For a 200 µL pipette we need the rod that displaces the air. Heights are from the seat of its seal, with the rod at its start position; from there it moves 17 mm up and 2.5 mm down.

- It must sweep at least 200 µL in 16.2 mm.
- Seal: an O-ring, 3.8 x 1.2 mm, centred 0.5 mm above the seat and pressed round the rod. It must never leave the full diameter.
- Below the seat the bore is 4.2 mm or more down to -21.5, where it closes in.
- Guide: bore 4.2 mm, from 15.5 to 20.5.
- Drive: a steel core is pressed on the upper end; its bore is 3.98 mm, open at height 23 and 4 mm deep.
- Drag up to 3.6 N.
- Meets sample vapour, and steam at 121 °C after each cleaning.
- 20,000 a year.

Volume and fit agree on a diameter of 4 mm: 12.57 mm² x 16.2 mm is 204 µL, and the core's 3.98 mm bore grips it with 0.02 mm of press.

The length, 45.5 mm, comes from both ends of travel. At the top of the stroke the lower end is still 1.5 mm below the seal's seat, so the O-ring stays on the full diameter. At the bottom the end stops 0.5 mm short of where the bore closes in.

Stainless steel 316 resists vapour, salts and steam. The rod is sawn from drawn bar, faced and chamfered in a collet, then ground centreless and polished, because the O-ring seals on this surface.

The lower chamfer is long and shallow, 0.4 mm across and 1 mm along, so that the rod enters the O-ring without cutting it. The upper one, 0.3 by 0.5 mm, only starts the press fit.

The part in OpenSCAD (millimetres):

```openscad
// Piston, upright. z = 0 is its lower end, which at the start position is 18.5 mm below the seal's seat.

$fn = 96;

piston_d = 4;
piston_l = 45.5;
piston_ends = [[0.4, 1], [0.3, 0.5]];  // chamfers at seal and core: across, along

r = piston_d / 2;
low = piston_ends[0];
high = piston_ends[1];

rotate_extrude()
    polygon([
        [0, 0],
        [r - low[0], 0],
        [r, low[1]],
        [r, piston_l - high[1]],
        [r - high[0], piston_l],
        [0, piston_l]
    ]);
```
